On the sloping plastic cover of a robot's outer arm, a panel offers the tool its services: a 15-pin D-sub, and bulkhead unions for two 6 mm tubes (M12, nuts 18 mm across flats) and two 4 mm tubes (M10); its inner side carries an M5 earth stud that must bond to the panel. It lies flush in a recess 151 × 75 mm and 1.5 mm deep, on M3 inserts 67 mm to each side of the centre lengthwise and 29 mm crosswise, over an opening of 126 × 50 mm through which everything behind it is drawn out for unplugging, including the D-sub's 40 × 15 mm hood. The recess is moulded straight down into the cover's 18° slope with 2° of draft, and its floor meets the walls in a 1 mm round. Measured on the floor from the inserts' centre, the walls therefore stand 74.65 mm off at the lower end and 76.4 mm at the upper, and the side walls 36.7 mm off at the lower end and 38.3 mm at the upper. It is in sight, indoors, sees only hand forces, and is needed 400 times a year.

To lie flush, the sheet has to be 1.5 mm thick. I laser-cut it from DC01 and paint it, except under the earth lug, where bare metal makes the bond.

The outline is 146.5 × 70 mm with 6 mm corners. It ends 72.5 mm from the inserts' centre at the lower end and 74 mm at the upper. An outline of 148 × 72 mm, 1.5 mm a side less than the recess's nominal size, wouldn't lie flush: at the lower end, beyond the 4 mm unions, the flat floor stops 73.3 mm from the centre, and an edge at 74 mm would ride up on the round by about 0.25 mm. Its sides would run 0.3 mm onto the round there too. The smaller outline leaves at least 0.7 mm to the round for the moulding's scatter. Four 3.4 mm holes match the inserts.

Behind, only 126 × 50 mm is open, so the connectors stand in columns along the length:

- The D-sub is turned across the panel. Its 40 mm hood then spans 20 mm to each side of the middle, inside the 25 available.
- The 6 mm unions sit 15 mm off the middle. Their nuts, with flats outward, reach 24 mm.
- The 4 mm unions follow 30 mm further along, on the same lines.
- The earth stud is pressed into a 5 mm hole at the other end, clear of the tubes.

The model, in CadQuery:

```python
"""User panel."""

import cadquery as cq

CLEAR = {3: 3.4, 4: 4.5, 5: 5.5, 6: 6.6, 8: 9}  # ISO 273 medium


def pairs(places):
    """Each (x, y) on both sides of the middle plane."""
    return [(x, side * y) for x, y in places for side in (1, -1)]


PANEL_T = 1.5
UNION_THREAD = {6: 12, 4: 10}
DSUB_W = 27
DSUB_H = 11
DSUB_SCREWS = 16.65
DSUB_HOLE = 3.2
USER_L = 146.5
USER_W = 70
USER_MIDDLE = -0.75  # of the outline, from the inserts' centre: the lower end (+x) stops short of the round in the recess
USER_R = 6
USER_SCREWS = pairs([(67, 29), (-67, 29)])
USER_UNIONS, USER_DSUB = {6: [(13, 15), (13, -15)], 4: [(43, 15), (43, -15)]}, -13
USER_EARTH = (-45, 0)


def dsub_cutout(x, y, turn=0):
    """The opening and the two screw holes of a D-sub 15, as a solid to cut from the panel."""
    return (
        cq.Workplane("XY")
        .box(DSUB_W, DSUB_H, PANEL_T, centered=(True, True, False))
        .edges("|Z")
        .fillet(2)
        .pushPoints([(DSUB_SCREWS, 0), (-DSUB_SCREWS, 0)])
        .circle(DSUB_HOLE / 2)
        .extrude(PANEL_T)
        .rotate((0, 0, 0), (0, 0, 1), turn)
        .translate((x, y, 0))
    )


panel = (
    cq.Workplane("XY")
    .box(USER_L, USER_W, PANEL_T, centered=(True, True, False))
    .translate((USER_MIDDLE, 0, 0))
    .edges("|Z")
    .fillet(USER_R)
    .faces(">Z")
    .workplane(origin=(0, 0, 0))
    .pushPoints(USER_SCREWS)
    .hole(CLEAR[3])
)
for tube, spots in USER_UNIONS.items():
    panel = panel.pushPoints(spots).hole(UNION_THREAD[tube] + 0.5)
panel = panel.pushPoints([USER_EARTH]).hole(5)
panel = panel.cut(dsub_cutout(USER_DSUB, 0, 90))

result = panel
```
